Cables for a coater's moving column leave an energy chain beside the carriage and rise into a hood; a guide must keep this 19.5 mm bundle off a fixed bellows rail over 400 mm of travel. Take the datum on the carriage's top, x from the pedestal's right side and y from the front edge of the cable opening: the opening is 32 mm long in y and passes through the 35 mm thick carriage, whose edge is at x 18, and the 25 mm high pedestal, as far as x -30. The bundle arrives from behind at x 44, below the carriage's top, and leaves upward at x -15; the rail fills x 2 to 37 from z 8 to 29, M3 threads stand at x 5.5 and 13.5, y 39, and 60 guides are needed a year.

The bundle turns twice close under a fixed rail, so it needs a roof, a side wall and a front stop. All three come from one blank of 1 mm stainless sheet, laser cut and bent three times, then tumbled because cables lie against its edges.

The roof lies on the carriage's top and reaches out to x 44. Being 1 mm thick, it passes 7 mm under the rail. The wall stands with its outer face at x -2, 4 mm from the rail's edge, and rises to z 54, which is 25 mm past the rail's top.

A front plate hangs down to z -28 and stops the bundle where it swings from the travel direction toward the column. Higher up, a return 20 mm wide does the same. It starts only at z 25, since below that the pedestal itself closes the front. A lug behind the opening takes the two screws.

CAD program (build123d, mm):

```python
"""Cable channel. Leads the cables from the chain up into the hood, and keeps them off the bellows guide that passes over them.

x and z are counted from the brief's datum, but y = 0 lies 10 mm in front of the cable opening's front edge."""

import math
from dataclasses import dataclass
from functools import cache
from build123d import *

RIGHT = Vector(1, 0, 0)
BACK = Vector(0, 1, 0)
UP, DOWN = Vector(0, 0, 1), Vector(0, 0, -1)
CUT = Mode.SUBTRACT
CAP = "ISO4762"
BUTTON = "ISO7380"
SUNK = "ISO10642"
CLEARANCE = {2.5: 2.9, 3: 3.4, 4: 4.5, 5: 5.5, 6: 6.6, 8: 9}
CAP_HEAD = {2.5: (4.5, 2), 3: (5.5, 2.5), 4: (7, 3), 5: (8.5, 4), 6: (10, 5), 8: (13, 6)}  # across, key
BUTTON_HEAD = {3: (5.7, 2), 4: (7.6, 2.5), 5: (9.5, 3)}


@dataclass(frozen=True)
class Guide:
    """Catalogue sizes of a profile rail and its ball block."""
    width: float
    height: float
    pitch: float
    hole: float
    bore: float
    seat: float
    top: float
    block_width: float
    block_length: float
    under: float
    across: float
    along: float
    thread: float
    deep: float


RAIL_20 = Guide(20, 17.5, 60, 6, 9.5, 9, 30, 44, 77.5, 4.6, 32, 36, 5, 6)  # rail 20, square block 20
LANE_X = 156
BED_TOP = 255
SLED_T = 35
SLED_Z = BED_TOP + RAIL_20.top
SLED_TOP = SLED_Z + SLED_T
CHAIN_X = 262
CABLE_WAY = (10, 42)  # y of the cable passage through carriage and pedestal
CHANNEL_T, CHANNEL_DEEP, CHANNEL_HIGH, CHANNEL_LUG = 1, 28, 54, 14
PEDESTAL_W, PEDESTAL_TOP = 124, 345


def polar(radius, angle):
    return radius * math.cos(math.radians(angle)), radius * math.sin(math.radians(angle))


def circle_of(diameter, angles=(45, 135, 225, 315)):
    return [polar(diameter / 2, a) for a in angles]


def facing(point, way, across=None):
    """A place whose z axis points along way."""
    return Plane(origin=point, z_dir=way, x_dir=across or (BACK if abs(way.X) > 0.5 else RIGHT)).location


def block(x, y, z, mode=Mode.ADD):
    """A block between three pairs of faces."""
    with Locations((sum(x) / 2, sum(y) / 2, sum(z) / 2)):
        Box(abs(x[1] - x[0]), abs(y[1] - y[0]), abs(z[1] - z[0]), mode=mode)


def boss(points, way, diameter, length, mode=Mode.ADD):
    with Locations(*[facing(p, way) for p in points]):
        Cylinder(diameter / 2, length, align=(Align.CENTER, Align.CENTER, Align.MIN), mode=mode)


def bore(points, way, diameter, depth):
    boss(points, way, diameter, depth, CUT)


def outline(*corners):
    """A sketch through corners (u, v), rounded where a radius follows."""
    with BuildSketch(mode=Mode.PRIVATE) as shape:
        Polygon(*[c[:2] for c in corners], align=None)
        for u, v, radius in (c for c in corners if len(c) == 3):
            fillet(shape.vertices().sort_by_distance((u, v, 0))[0], radius)
    return shape.sketch


def hexagon(flats):
    return outline(*circle_of(flats / math.cos(math.radians(30)), range(0, 360, 60)))


def bent(thickness, *corners):
    """The section of a bent sheet. corners follow one face, with the metal on their left; a third number is
    that face's radius, else the inside radius is one thickness."""
    points = [Vector(c[:2]) for c in corners]
    ways = [(b - a).normalized() for a, b in zip(points, points[1:])]
    near, far = [], []
    for corner, point, before, after in zip(corners, points, [ways[0], *ways], [*ways, ways[-1]]):
        other = point + UP.cross(before + after) * (thickness / (1 + before.dot(after)))
        turn = before.cross(after).Z
        radius = corner[2] if len(corner) == 3 else thickness * (2 if turn > 0 else 1)
        rounded = abs(turn) > 1e-6
        near.append((point.X, point.Y, radius)[:2 + rounded])
        far.append((other.X, other.Y, radius - math.copysign(thickness, turn))[:2 + rounded])
    return outline(*near, *far[::-1])


def prism(sketch, axis, span, mode=Mode.ADD):
    """Extrudes a sketch along "X" (drawn in y, z), "Y" (x, z) or "Z" (x, y)."""
    plane, way = {"X": (Plane.YZ, RIGHT), "Y": (Plane.XZ, BACK), "Z": (Plane.XY, UP)}[axis]
    extrude(Pos(way * min(span)) * (plane * sketch), amount=abs(span[1] - span[0]), dir=way, mode=mode)


def turned(*corners, mode=Mode.ADD):
    """Revolves corners (radius, z) about z."""
    revolve(Plane.XZ * outline(*corners), Axis.Z, mode=mode)


@dataclass
class Screws:
    """Like screws that do one job: the way their shanks point, and the seats of their heads in the machine."""
    name: str
    standard: str
    d: float
    length: float
    way: Vector
    seats: list

    def seen_from(self, at):
        """Seats and way in the coordinates of the piece that lies at this place."""
        plane = Plane(at)
        return [plane.to_local_coords(Vector(p)) for p in self.seats], plane.to_local_coords(plane.origin + self.way)

    def copies(self):
        return [facing(p, -self.way) * make_screw(self.standard, self.d, self.length) for p in self.seats]

    @property
    def names(self):
        return [f"{self.name}-{k + 1}" for k in range(len(self.seats))]


def clearance_holes(at, *sets):
    for screws in sets:
        seats, way = screws.seen_from(at)
        bore(seats, way, CLEARANCE[screws.d], screws.length)
        if screws.standard == SUNK:
            with Locations(*[facing(p, way) for p in seats]):
                Cone(1.12 * screws.d, screws.d / 2, 0.62 * screws.d, align=(Align.CENTER, Align.CENTER, Align.MIN), mode=CUT)


AT_CHANNEL = Pos(LANE_X + PEDESTAL_W / 2, 0, SLED_TOP)
CHANNEL_SCREWS = Screws("Cable channel screw", BUTTON, 3, 8, DOWN, [(AT_CHANNEL * Pos(x, CABLE_WAY[1] + CHANNEL_LUG / 2, CHANNEL_T)).position for x in (5.5, 13.5)])


@cache
def make_screw(standard, d, length):
    r, lead = d / 2, min(0.12 * d, 0.6)
    shank = [(0, -length), (r - lead, -length), (r, lead - length)]
    with BuildPart() as screw:
        if standard == CAP:
            (head, key), top = CAP_HEAD[d], d
            turned(*shank, (r, 0), (head / 2, 0), (head / 2, 0.9 * top), (0.45 * head, top), (0, top))
        elif standard == BUTTON:
            (head, key), top = BUTTON_HEAD[d], 0.55 * d
            with BuildSketch(Plane.XZ):
                with BuildLine():
                    Polyline((0.62 * key, top), (0, top), *shank, (r, 0), (head / 2, 0), (head / 2, 0.15 * top))
                    RadiusArc((0.62 * key, top), (head / 2, 0.15 * top), 0.55 * head)
                make_face()
            revolve(axis=Axis.Z)
        elif standard == SUNK:
            key, top = BUTTON_HEAD[d][1], 0
            turned(*shank, (r, -0.62 * d), (1.12 * d, 0), (0, 0))
        else:
            key, top = d / 2, 0
            turned(*shank, (r, 0), (0, 0))
        prism(hexagon(key), "Z", (top - d * (0.55 if standard == CAP else 0.35), top), CUT)
    return screw.part


front, rear = CABLE_WAY[0] + 0.5, CABLE_WAY[1] - 0.5
back, wall, mouth = -22, -2, CHAIN_X - AT_CHANNEL.position.X
with BuildPart() as channel:
    block((back, mouth), (front, front + CHANNEL_T), (-CHANNEL_DEEP, -4))
    prism(bent(CHANNEL_T, (front + CHANNEL_T, -10), (front + CHANNEL_T, 0), (CABLE_WAY[1] + CHANNEL_LUG, 0)), "X", (1, mouth))
    prism(bent(CHANNEL_T, (wall - CHANNEL_T, CHANNEL_HIGH), (wall - CHANNEL_T, 0), (mouth, 0)), "Y", (front + 3 * CHANNEL_T, rear))
    prism(bent(CHANNEL_T, (back, front), (wall, front), (wall, rear)), "Z", (PEDESTAL_TOP - SLED_TOP, CHANNEL_HIGH))
    clearance_holes(AT_CHANNEL, CHANNEL_SCREWS)

result = channel.part
```
